- Closes the side of a camera column over its tilt belt; it comes off for belt service.
- Datum: the crossing of pan and tilt axes; x outward along the tilt axis, y backward, z up.
- Column surface, seen from above: radius 93 about the pan axis in front, then radius 152 toward the back. The cover should continue it.
- It lies in a recess 4 below that surface, from y = -66 to 106 and down to z = -205. The top edge has a radius of 66 about the tilt axis in front, and of 106 about a point 40 lower behind; both arcs sink outward, from 0 at x = 35 to 8 at x = 94.
- Foam tape 1.5 thick lies in the recess and should be squeezed to 1.
- Screw points (y, z): (-57, -23), (50, 36), (97, -65), (97, -196), (-52, -196).
- A toothed wheel, 94.4 across, turns on the tilt axis with its outer face at x = 76; its shaft, 20 across, ends at x = 85.
- The belt on it is 15 wide, stands 1.6 out from the teeth and can run out to x = 76. It goes down to a small wheel at y = -28, z = -92, whose flanges are 32 across and end at x = 77.
- Splashes and knocks. Two a year.

The surface to be continued is curved, so I print the cover in PA12 powder and paint it. At two a year no mould is worth making.

A recess 4 deep less 1 of squeezed tape leaves a skin of 3, flush with the column. The edge keeps 0.5 clear of the recess all round.

At each screw point a boss 12 across goes through the tape's plane and bears on the column itself. It stops the squeeze at the right depth, however hard the screw is turned. The heads lie sunk in 8.4 holes.

The belt's outer edge is the tight spot. At the front of the toothed wheel, 49 ahead of the axis and run out to x = 76, it lies 90.3 from the pan axis. A 3 mm skin has its inside at 90 and would rub. So the inside is relieved to a 2 mm wall within 54 of the tilt axis, which leaves a gap of 0.7.

That circle alone ends too soon. Just below it, at z = -26, the belt would pass 0.5 from a 3 mm skin, and cover and column, both printed, may each be 0.3 out. So the 2 mm wall goes on down to z = -60, between y = -50 and -40. There the belt has drawn in far enough to pass 1.5 from the full skin.

The model, in CadQuery:

```python
"""Drive cover. Here z counts from 356 below the tilt axis; x and y are the brief's."""

import math
import cadquery as cq

TILT_Z = 356
BELT_RELIEF = (54, 2)  # radius, wall
BELT_RUN = (-50, -40, -60)  # the relief follows the belt down: between these y, to this z from the tilt axis
COLUMN_R, FLANK_R, COLUMN_FRONT, COLUMN_BACK, COLUMN_LOW, COLUMN_CHAMFER = 93, 152, 72, 112, 138, 150
CROWN, SKIN, COVER_RIM = 8, 3, 6
SLOT_HALF = 35
COVER_SCREWS = ((-57, 333), (50, 392), (97, 291), (97, 160), (-52, 160))


def block(x0, x1, y0, y1, z0, z1):
    return cq.Workplane("XY").box(x1 - x0, y1 - y0, z1 - z0, centered=False).translate((x0, y0, z0))


def pin(d, point, length):
    return cq.Workplane("YZ", origin=point).circle(d / 2).extrude(length)


def column_plan(inset):
    """Round in front, drawn in toward the back. The half at +x, as a tall prism."""
    r, flank, y = COLUMN_R - inset, FLANK_R - inset, COLUMN_BACK + 6
    x = COLUMN_R - FLANK_R + math.sqrt(flank**2 - y**2)
    return (
        cq.Workplane("XY")
        .moveTo(0, -r)
        .threePointArc((r * math.sqrt(0.5), -r * math.sqrt(0.5)), (r, 0))
        .tangentArcPoint((x, y), relative=False)
        .lineTo(0, y)
        .close()
        .extrude(2 * TILT_Z)
    )


def column_side(x, inset, drop):
    """Seen along the tilt axis: a round cheek and a long shoulder behind it."""
    front, back, top = COLUMN_FRONT - inset, COLUMN_BACK - inset, TILT_Z + COLUMN_FRONT - inset - drop
    low = COLUMN_LOW - 5
    return (
        cq.Workplane("YZ", origin=(x, 0, 0))
        .moveTo(-front, low)
        .lineTo(-front, top - front)
        .tangentArcPoint((0, top), relative=False)
        .tangentArcPoint((back, top - back), relative=False)
        .lineTo(back, low)
        .close()
        .val()
    )


def column_profile(inset):
    """The side outline, crowned: it falls outward."""
    stations = ((SLOT_HALF, 0), (COLUMN_R + 1, CROWN))
    return cq.Workplane(obj=cq.Solid.makeLoft([column_side(x, inset, drop) for x, drop in stations], True))


def cover_seat(y):
    """How far out the head of a cover screw bears."""
    flank = math.sqrt(COLUMN_R**2 - y**2) if y < 0 else COLUMN_R - FLANK_R + math.sqrt(FLANK_R**2 - y**2)
    return round(flank - 4.5, 1)


def side_cover():
    cover = block(40, 2 * COLUMN_R, -COLUMN_R, 2 * COLUMN_R, COLUMN_CHAMFER + 1.5, 2 * TILT_Z)
    cover = cover.cut(column_plan(SKIN))
    for y, z in COVER_SCREWS:
        cover = cover.union(pin(12, (cover_seat(y) - 2.5, y, z), 20))
    cover = cover.intersect(column_plan(0)).intersect(column_profile(COVER_RIM + 0.5))
    for y, z in COVER_SCREWS:
        cover = cover.cut(pin(8.4, (cover_seat(y), y, z), 20))
        cover = cover.cut(pin(4, (0, y, z), COLUMN_R))
    return cover


reach, wall = BELT_RELIEF
run_front, run_back, run_low = BELT_RUN
relief = (
    pin(2 * reach, (0, 0, TILT_Z), COLUMN_R)
    .union(block(0, COLUMN_R, run_front, run_back, TILT_Z + run_low, TILT_Z))
    .intersect(column_plan(wall))
)

result = side_cover().cut(relief)
```
